- A trim frame on top of a robotic mower, round a separate inner panel.
- Datum: ground, centreline, middle of the length; +y is the tail.
- The top is a sphere of 600 mm radius, highest at y = 60, z = 275. The hood's recess lies 5 mm below it, 252 mm wide, from y = -258 to 139, with round corners.
- Inner panel: 197 mm wide, from y = -231 to 108. Joint about 1.2 mm.
- Fastened from below at (±60, -234), (±106, -130), (±110, -20) and (±104, 80). There the hood has cups 8.6 mm across, with floors 15.5, 15.2, 15.1 and 15.0 mm plumb below the sphere, in that order, for 3.9 mm screws.
- An antenna collar 114 mm across, welded to the inner panel and centred at y = 78, overlaps the tail. Its seat lies 3.4 mm below the sphere's tangent at its centre. Within a circle of 93 mm, the antenna's base needs the way clear.
- Sun, hose, a leaning hand. Replaceable alone.
- 20,000 a year.

The screws come from below, so the frame has eight posts that stand in the hood's cups. Each is 8 mm across at its end and cored 3.1 mm for the screw. The posts also place the frame, which therefore needs no contact with the recess's edge: a channel of 5 mm stays open at nose and sides, and 3 mm at the tail.

The wall is 3 mm and follows the sphere, with 2 mm of air above the recess. The frame is about 20 mm wide at nose and sides. At the underside its opening is 0.6 mm larger all round than the inner panel's nominal edge, which gives half the joint.

The collar's seat and the opening inside it leave a strip at the tail about 11 mm wide and 1.4 mm thick at its thinnest. That is the weak place when the loose frame is handled; once mounted, the collar covers it. The collar also holds the frame's tail down: to change the frame, first unscrew the inner panel and lift it off with its antenna.

ASA keeps its colour in the sun. The mould parts on the underside's sphere, with the gate at the edge. With straight edges, the frame would shrink fast onto the cavity's steel in the opening. The outline and the opening therefore have 1° of draft toward the top, which takes about 0.05 mm off both edges there.

The part in build123d (millimetres):

```python
"""Outer panel."""

import functools
import math
from build123d import *

WALL = 3
DRAFT = 1
PILOT = 3.1
CUT = Mode.SUBTRACT
CROWN_R, CROWN_Y, CROWN_Z = 600, 60, 275  # the top is a sphere: its radius and its highest point
OUTER_PANEL = [(0, -253), (45, -249), (82, -236), (104, -215), (114, -180), (120, -90), (121, -10), (120, 50), (115, 90), (103, 111), (79, 125), (42, 133), (0, 136)]
INNER_PANEL = [(0, -232), (39, -228), (68, -219), (85, -202), (92, -172), (98, -90), (99, -28), (98, 35), (95, 72), (85, 91), (66, 103), (35, 108), (0, 109)]
PANEL_GAP = 1.2
PANEL_POST = 12
STOP_Y = -84
STOP_D = 102
DISH_D = 120
DISH_SEAT = -3.6
PUCK_Y = 78
PUCK_D = 98
COLLAR_D = 114
PUCK_SEAT = -3.4
OUTER_PANEL_SCREWS = [(s * x, y) for s in (1, -1) for x, y in ((60, -234), (106, -130), (110, -20), (104, 80))]


def slope(degrees):
    return math.tan(math.radians(degrees))


def polygon(points, plane=Plane.XY):
    return Face(Wire.make_polygon([plane.from_local_coords(tuple(p)) for p in points]))


def profile(*points):
    """A half section of (radius, z) points, to be revolved about z."""
    return polygon(points, Plane.XZ)


def peg(d, z0, z1, draft=DRAFT, mode=Mode.ADD):
    """A round boss, pin or hole: d across at z0, and wider by its draft toward z1."""
    plane, h = Plane((0, 0, z0), x_dir=(1, 0, 0), z_dir=(0, 0, z1 - z0)), abs(z1 - z0)
    return BasePartObject(Solid.make_cone(d / 2, d / 2 + h * slope(draft), h, plane) if draft else Solid.make_cylinder(d / 2, h, plane), mode=mode)


def pilot_hole(d, mouth, end):
    """A cored hole for a thread-forming screw: d across at its mouth, and narrower toward its end."""
    return peg(d, mouth, end, -0.55, CUT)


def crown(x, y, depth=0):
    return CROWN_Z - CROWN_R + math.sqrt((CROWN_R - depth) ** 2 - x * x - (y - CROWN_Y) ** 2)


def on_crown(y):
    """A place on the centreline, square to the top."""
    return Location((0, y, crown(0, y)), (math.degrees(math.asin((CROWN_Y - y) / CROWN_R)), 0, 0))


@functools.cache
def panel_dome(depth=0):
    """The same top as a surface patch, for the panels and their seats."""
    grid = [[(x, y, crown(x, y, depth)) for x in range(-220, 221, 20)] for y in range(-350, 351, 25)]
    return Solid.extrude(Face.make_surface_from_array_of_points(grid, tol=0.0005), (0, 0, -290))


def inset(plan, by):
    """A plan moved inward. One that starts on the centreline is a half, any other is closed."""
    half = abs(plan[0][0]) < 1e-6
    line = [(-plan[1][0], plan[1][1]), *plan, (-plan[-2][0], plan[-2][1])] if half else [plan[-1], *plan, plan[0]]
    normals = [Vector(a[1] - b[1], b[0] - a[0]).normalized() for a, b in zip(line, line[1:])]
    return [tuple(Vector(p) + (m + n) * (by / (1 + m.dot(n))))[:2] for p, m, n in zip(plan, normals, normals[1:])]


def raised(plan, z):
    return [Vector(x, y, z(x, y) if callable(z) else z) for x, y in plan]


def ring(points, steps, creases):
    """The wire through a ring of points: two mirrored halves, or from crease to crease."""
    if creases:
        points = [*points, points[0]]
        runs = [points[a : b + 1] for a, b in zip(creases, [*creases[1:], len(points) - 1])]
        return Wire([Edge.make_spline(run) if len(run) > 2 else Edge.make_line(*run) for run in runs])
    marks = [sum(steps[:k]) for k in range(len(points))]
    ends = [(points[1].X / steps[0], 0, 0), (-points[-2].X / steps[-1], 0, 0)]
    left = Edge.make_spline(points, ends, parameters=marks, scale=False)
    right = Edge.make_spline([Vector(-p.X, p.Y, p.Z) for p in points[::-1]], ends[::-1], parameters=[marks[-1] - m for m in marks[::-1]], scale=False)
    return Wire([left, right])


def prism(plan, draft):
    """A plan drawn up through the wall: true at the wall's underside, and wider by its draft toward the top."""
    steps = [math.dist(a, b) for a, b in zip(plan, plan[1:])]
    low, high = [raised(inset(plan, -(up + WALL) * slope(draft)), lambda x, y: crown(x, y) + up) for up in (-3 * WALL, 2 * WALL)]
    bands = [([Vector(p.X, p.Y, 10) for p in low], low), (low, high), (high, [Vector(p.X, p.Y, 330) for p in high])]
    wires = [[ring(points, steps, None) for points in band] for band in bands]
    sides = [face for band in wires for face in Shell.make_loft(band, ruled=True).faces()]
    return Solid(Shell([Face(wires[0][0]), *sides, Face(wires[-1][-1])])).fix()


def panel_seat(place):
    """Where a panel's post stands in the hood."""
    return Location((*place, crown(*place, WALL) - PANEL_POST))


def posts_under(body, seats, d, pilot):
    """Cored bosses that hang from a wall down to the seats; body is the solid inside that wall's middle."""
    with BuildPart() as posts:
        with Locations(*seats):
            peg(d, 0, 60, 0.5)
            pilot_hole(pilot, 0, 60)
        add(body, mode=Mode.INTERSECT)
    return posts.part


outline = OUTER_PANEL
screws = OUTER_PANEL_SCREWS
hole = inset(INNER_PANEL, -PANEL_GAP / 2)

with BuildPart() as panel:
    add(prism(outline, -DRAFT))
    if hole:
        add(prism(hole, DRAFT), mode=CUT)  # the cavity's steel draws up out of it
    add(panel_dome(), mode=Mode.INTERSECT)
    add(panel_dome(WALL), mode=CUT)
    add(posts_under(panel_dome(WALL / 2), map(panel_seat, screws), 8, PILOT))
    for y, d, seat, bore in ((PUCK_Y, COLLAR_D, PUCK_SEAT, PUCK_D - 5), (STOP_Y, DISH_D, DISH_SEAT, STOP_D + 10)):
        seating = profile((0, -9), (bore / 2 - 2, -9), (bore / 2, seat), (d / 2 + 0.05, seat), (d / 2 + 2, 2), (0, 2))
        add(on_crown(y) * Solid.revolve(seating, 360, Axis.Z), mode=CUT)

result = panel.part
```
